On a robot's lifting platform, a servo turns a gear on the arm's pivot to tilt a ball hopper. This part holds the servo.

All positions are (forward, up) in mm from the arm's pivot axis.
- Servo output axis: (47.5, −6.7), which sets the gear mesh. The case is 40 × 20, lies level, and runs forward from 10 behind the output. Its lug holes are 48 × 10 apart, for M3 screws.
- Two posts on the platform end in this part's plane, at (80, −28) and (82, −60), each tapped 6-32.
- At stall the servo gives 2.1 N m to a pinion of 16 mm pitch radius. The mesh lies 32 from the pivot, and 20 inboard of this part's plane.
- The platform rises past a frame upright that ends at 16 forward, and past a case that begins at 95 forward.
- One is needed a year.

Both posts lie to one side of the servo, so the part is a bracket in one plane: a window for the case with a leg running down past the posts. A single flat piece suits laser cutting, in 5 mm 5052-H32.

The leg takes the whole load. The tooth force is 2.1 / 0.016 = 131 N, about 49 mm from the posts: 6.4 N m. In 2 mm sheet, an 18 mm leg has a section modulus of 2 × 18² / 6 = 108 mm³, so it would see about 60 MPa in its own plane. The force also acts 20 mm inboard and bends the leg sideways: 131 × 20 / 12 mm³ = about 220 MPa, over the alloy's yield of about 190. At the leg's edges the two stresses would add up to about 280 MPa, nearly half as much again as the yield, and a stalled servo could bend it. Beside the window the plate is narrower still: only 12.2 mm is left in front of the case, and nearly all the load passes there, 52 mm from the mesh. At 3 mm thick, that strip would still see about 235 MPa. The servo's lug holes leave only 8.8 mm of its width. Counted as a solid strip of that width, which is on the safe side, it would see about 245 MPa at 4 mm thick. The plate is therefore 5 mm thick: the section moduli at the holes are 64.5 and 36.7 mm³, the stresses about 106 and 71 MPa, and their sum of about 177 MPa stays under the yield. The servo's M3 screws must be 12 mm long, to fill their nuts: the lug's 2.5, the plate's 5 and the nut's 4 make 11.5 mm.

The window is 40.5 × 20.5, which leaves 0.25 mm round the case. The lug holes are 3.4 mm and the post holes 3.7 mm. The outline runs from 28 to 90 forward, clear of the upright and the case.

The model, in FreeCAD:

```python
"""Tilt servo plate. X is forward and Y up in the sketch, and the arm's pivot is at (16, 338)."""

import math
import FreeCAD as App
import Part
from FreeCAD import Vector

TILT_PLATE_T = 5  # at 4, a stalled servo could bend the strip in front of its case
SMALL_HOLE = 3.7
MODULE = 0.8
SERVO_L = 40
SERVO_W = 20
SERVO_AXIS = 10
LUG_HOLES = (48, 10)
ROOT_X = 16
ROOT_Z = 338
STANDOFFS = ((96, 310), (98, 278))
TILT_ANGLE = -8


def upward(angle):
    """The direction in the XZ plane that rises by this angle from +X."""
    return Vector(math.cos(math.radians(angle)), 0, math.sin(math.radians(angle)))


def centres(teeth, other, module=MODULE):
    return module * (teeth + other) / 2


LUGS = [(SERVO_L / 2 - SERVO_AXIS + a * LUG_HOLES[0] / 2, b * LUG_HOLES[1] / 2) for a in (-1, 1) for b in (-1, 1)]
ROOT = Vector(ROOT_X, 0, ROOT_Z)
TILT_PINION = ROOT + upward(TILT_ANGLE) * centres(80, 40)


def discs(diameter, points):
    return Part.makeCompound([Part.makeCylinder(diameter / 2, TILT_PLATE_T, Vector(x, y, 0)) for x, y in points])


def outline(points, radius=0):
    corners = [Vector(x, y, 0) for x, y in points]
    solid = Part.Face(Part.makePolygon(corners + corners[:1])).extrude(Vector(0, 0, TILT_PLATE_T))
    if radius:
        upright = [e for e in solid.Edges if e.BoundBox.ZLength > TILT_PLATE_T / 2]
        solid = solid.makeFillet(radius, upright)
    return solid


def servo_window():
    x = SERVO_L / 2 - SERVO_AXIS
    l, w = (SERVO_L + 0.5) / 2, (SERVO_W + 0.5) / 2
    window = outline([(x - l, -w), (x + l, -w), (x + l, w), (x - l, w)], 0.5)
    return Part.makeCompound([window] + discs(3.4, LUGS).Solids)


part = outline([(88, 271), (106, 271), (106, 346), (44, 346), (44, 316), (88, 316)], 4)
part = part.cut(servo_window().translated(Vector(TILT_PINION.x, TILT_PINION.z, 0)))
part = part.cut(discs(SMALL_HOLE, STANDOFFS))

result = part
Part.show(result)
```
